Close one side of a small bevel gearbox and hold the bearing at that end of its output shaft, which lies level. The gearbox drives a track close to the ground, and this side faces the robot's body.

Datum: the housing's face on this side; z points into the housing.
- Housing: 86 mm outside, 70 mm bore with a lead-in at its mouth, 71.6 mm wide and 1.4 mm deep, and with six M3 threads on a 78 mm circle, the first at 30°.
- Bearing: 6002, 32 × 9 mm. Its inner end lies at z = 10. It sees about 1 kN radially at peak torque.
- A shim of about 0.3 mm, 22 × 32 mm, goes behind the bearing, and the shaft needs 0.1 mm of end float.
- The shaft ends at the bearing's outer face and turns at up to 150 rpm.
- Grease must stay in; mud and water must stay out.
- Nothing may stand more than 6 mm out from the housing's face.
- Eight a year.

Bearing seat and pilot must share one axis, or the gears mesh badly. I turn both in one clamping, from 6061-T6, and anodise the cap against mud.

The pilot is 69.96 mm across for the 70 mm bore, and 10 mm long. The bearing pocket is 32 mm wide and 9.4 mm deep: 9 mm of bearing, 0.3 mm of shim and 0.1 mm of float. Behind it a 26 mm recess keeps the turning inner ring off the floor. That leaves 3.5 mm of closed metal, so no shaft seal is needed at this end.

A groove round the pilot takes a 67 × 2 mm O-ring. Its floor lies 1.5 mm from the housing's bore, so the cord is squeezed by a quarter. The radial load passes straight from pocket to pilot through more than 17 mm of metal.

The flange is 4 mm thick, and its six M3 screws are countersunk, so nothing stands out to catch stones.

The part in FreeCAD (millimetres):

```python
"""Bevel cap. z = 0 lies on the housing."""

import math
import FreeCAD as App
import Part
from FreeCAD import Vector

CLEARANCE = {2: 2.4, 2.5: 2.9, 3: 3.4, 4: 4.5, 5: 5.5, 6: 6.6, 8: 9.0}
SUNK_HEAD = 2.24  # ISO 10642 head, in diameters
BALL_BEARING = {"6004": (20, 42, 12), "6002": (15, 32, 9), "6802": (15, 24, 5), "6701": (12, 18, 4)}  # all with two contact seals
SHIM_T, END_FLOAT = 0.3, 0.1  # a DIN 988 shim, chosen at assembly, sets the shaft's float
HEAD_R = 43
HEAD_BORE = 70
HEAD_CAP_T = 4
HEAD_CAP_PILOT = 10
HEAD_SCREW_R = 39


def polar(radius, angle):
    return radius * math.cos(math.radians(angle)), radius * math.sin(math.radians(angle))


def ring_of(radius, count, start=0):
    return [polar(radius, start + 360 * k / count) for k in range(count)]


def drill(shape, z, spots, d, depth):
    return shape.cut([Part.makeCylinder(d / 2, depth + 0.3, Vector(x, y, z - 0.3)) for x, y in spots])


def countersink(shape, z, spots, m, depth, over=0.3):
    """Screw holes that go up from z, with the heads sunk at z."""
    shape = drill(shape, z, spots, CLEARANCE[m], depth)
    mouth, hole = SUNK_HEAD * m / 2 + over, CLEARANCE[m] / 2
    return shape.cut([Part.makeCone(mouth, hole, mouth - hole, Vector(x, y, z - over)) for x, y in spots])


def half_section(points):
    """The face to revolve about Z: (radius, z), or (radius, z, chamfer)."""
    outline = []
    for k, point in enumerate(points):
        here = Vector(point[0], 0, point[1])
        beside = [Vector(p[0], 0, p[1]) for p in (points[k - 1], points[(k + 1) % len(points)])]
        outline += [here + (p - here).normalize() * point[2] for p in beside] if len(point) > 2 else [here]
    return Part.Face(Part.makePolygon(outline + outline[:1]))


HEAD_SCREWS = ring_of(HEAD_SCREW_R, 6, 30)
CAP_RING, CAP_RING_Z, CAP_RING_GROOVE = (67, 2), 4.3, 2.8

pilot, (_, outside, width) = HEAD_BORE / 2 - 0.02, BALL_BEARING["6002"]
low, high, floor = CAP_RING_Z - CAP_RING_GROOVE / 2, CAP_RING_Z + CAP_RING_GROOVE / 2, HEAD_CAP_PILOT - width - END_FLOAT - SHIM_T
cap = half_section([(0, -HEAD_CAP_T), (HEAD_R, -HEAD_CAP_T, 1), (HEAD_R, 0), (pilot, 0), (pilot, low), (CAP_RING[0] / 2, low), (CAP_RING[0] / 2, high), (pilot, high),
                    (pilot, HEAD_CAP_PILOT, 0.7), (outside / 2, HEAD_CAP_PILOT, 0.4), (outside / 2, floor), (13, floor), (13, -0.5), (0, -0.5)])
cap = cap.revolve(Vector(0, 0, 0), Vector(0, 0, 1), 360)
cap = countersink(cap, -HEAD_CAP_T, HEAD_SCREWS, 3, HEAD_CAP_T)

result = cap
Part.show(result)
```
